The jaws of a bin gripper slide on square steel tubes, and a bearing is needed in the mouth of each outer sleeve, 80 a year. The sleeve is 100 mm square with 5 mm walls, 7.5 mm outer corners and 2.5 mm inner ones; the guide tube inside it is 80 mm square with 7.5 mm corners. A weld seam runs along the inside of one sleeve wall, and in the opposite wall an M10 screw, 35 mm from the mouth, reaches 2.5 mm inward. The load across the tube is up to 3 kN, over strokes of 200 mm at 0.1 m/s. Water drips on it, and grease is not allowed.

Acetal slides on steel without grease and bears water. At 80 a year a mould does not pay, so I mill it from block, which also lets us suit the tubes as measured.

The body is 89.6 mm square, 0.4 mm under the sleeve's inside, and the bore is 80.8 mm, 0.8 mm over the guide tube. That leaves a 4.4 mm wall. It goes 60 mm deep, and a 4 mm flange of the sleeve's own outline stops it at the mouth. Over a flat of about 65 x 64 mm, 3 kN makes 0.7 MPa.

A 10.4 mm hole takes the tip of the locking screw. The tip enters by at most 2.5 mm and so stays at least 1.9 mm clear of the bore. On the opposite face a shallow groove, 1.5 mm deep, passes over the weld seam, so the seam need not be ground off. The inner end has a 1 mm chamfer.

CAD program (build123d, mm):

```python
"""Liner."""

from build123d import *

CORNER = 1.5  # outer corner radius of a box section, in walls
GUIDE = (80, 80, 5)
SLEEVE = (100, 100, 5)
LINER = (60, 4)
LINER_SCREW = 35
SLIDE_PLAY = 0.8
LINER_HOLE = 10.4
SEAM_RELIEF = (16, 1.5, 8)  # for the weld bead inside a tube: width, depth, radius
LINER_BODY, LINER_FLANGE = (SLEEVE[0] - 2 * SLEEVE[2] - SLIDE_PLAY / 2, 4), (SLEEVE[0], CORNER * SLEEVE[2])  # size, corner radius
LINER_BORE = (GUIDE[0] + SLIDE_PLAY, CORNER * GUIDE[2])
RIGHT, LEFT, BACK, FRONT, UP, DOWN = (Vector(*v) for v in ((1, 0, 0), (-1, 0, 0), (0, 1, 0), (0, -1, 0), (0, 0, 1), (0, 0, -1)))
ON_BASE = (Align.CENTER, Align.CENTER, Align.MIN)
CUT = Mode.SUBTRACT


def at(point, axis=UP, across=None):
    """A place whose z runs along axis and whose x runs across."""
    return Location(Plane(point, x_dir=across or (BACK if abs(axis.X) > 0.99 else RIGHT), z_dir=axis))


def drill(diameter, depth, along, *points):
    """Holes that enter the part at hand at these points."""
    with Locations(*[at(p, along) for p in points]):
        Cylinder(diameter / 2, depth, align=ON_BASE, mode=CUT)


def rounded(width, height, radius=0):
    with BuildSketch() as face:
        RectangleRounded(width, height, radius) if radius else Rectangle(width, height)
    return face.sketch


def pad_section(size, radius):
    return rounded(size, size, radius)


def seam_relief(size):
    """In the face at -x, where the tube's seam is laid."""
    width, deep, radius = SEAM_RELIEF
    with BuildSketch() as relief:
        with Locations((deep - radius - size / 2, 0)):
            SlotCenterToCenter(width, 2 * radius, rotation=90)
    return relief.sketch


with BuildPart() as liner:
    extrude(pad_section(*LINER_BODY), LINER[0])
    extrude(pad_section(*LINER_FLANGE), -LINER[1])
    extrude(pad_section(*LINER_BORE), LINER[0], both=True, mode=CUT)
    chamfer(liner.faces().sort_by(Axis.Z)[-1].edges(), 1)
    extrude(seam_relief(LINER_BODY[0]), LINER[0], mode=CUT)
    drill(LINER_HOLE, LINER_BODY[0] / 2, LEFT, (LINER_BODY[0] / 2, 0, LINER_SCREW))

result = liner.part
```
